At the far end of a linear axis a toothed belt turns back over an idle pulley. Please design that pulley; 200 a year.

Belt: AT5, 16 wide, teeth inwards. At the other end its teeth bear on groove floors of 36.37 diameter, and both runs must stay parallel. The two runs together pull with up to 1,300 N, at about 500 rpm.

The pulley turns on two 6000 bearings (26 x 10 x 8) with a fixed axle. Their outer faces are 17.5 apart, centred on the belt, and the parts inside them are already settled.

Room, from the axle: a fork with cheeks 20.6 apart, a throat 28 behind the axle, and open space to 24 above. A belt guard 16 wide hangs centrally over the belt, 21.5 from the axle.

An idle pulley needs no teeth. A smooth track of 36.37 carries the belt on its tooth tips at the same height as the groove floors opposite, so the runs stay parallel. It is turned from 6061 and anodised, with its flanges in one piece.

The flanges are 44 across and 1 thick, 17.4 apart. That gives the belt 0.7 each side and lets the 16 wide guard hang between them. The whole is 19.4 wide, 0.6 clear of each cheek.

The load stands still while the outer rings turn, so a loose ring would creep in its seat. The seats are therefore 25.98, +0.005/-0.010, for a 26 ring. That squeeze takes up some clearance, so the bearings should be ordered as C3. A shoulder 1.5 wide with a 22 bore sets them apart: 8 + 1.5 + 8 = 17.5. Between seat and track 5.2 of metal remains.

The part in build123d (millimetres):

```python
"""Return pulley."""

import math
from build123d import *

LEAD = 0.5  # lead-in of the bearing seats
BELT_PITCH = 5
TEETH = 25
GROOVE_DEPTH = 1.1
FEED = TEETH * BELT_PITCH  # travel for one turn
PITCH_LINE = 0.61
PULLEY_D = round(FEED / math.pi - 2 * PITCH_LINE, 2)
IDLER_D, IDLER_W, FLANGE_D, FLANGE_T = PULLEY_D - 2 * GROOVE_DEPTH, 19.4, 44, 1
B6000 = (10, 26, 8, 15.1)
IDLER_SHOULDER_D = 22
IDLER_SHOULDER_T = 1.5


def half_section(points):
    """The sketch (radius, z) of a round piece."""
    with BuildSketch(Plane.XZ) as sketch:
        Polygon(*points, align=None)
    return sketch.sketch


IDLER_SEAT_D = B6000[1] - 0.02

half = [(IDLER_SHOULDER_D / 2, IDLER_SHOULDER_T / 2), (IDLER_SEAT_D / 2, IDLER_SHOULDER_T / 2), (IDLER_SEAT_D / 2, IDLER_W / 2 - LEAD), (IDLER_SEAT_D / 2 + LEAD, IDLER_W / 2),
        (FLANGE_D / 2, IDLER_W / 2), (FLANGE_D / 2, IDLER_W / 2 - FLANGE_T), (IDLER_D / 2, IDLER_W / 2 - FLANGE_T)]
with BuildPart() as pulley:
    revolve(half_section(half + [(r, -z) for r, z in reversed(half)]), Axis.Z)

result = pulley.part
```
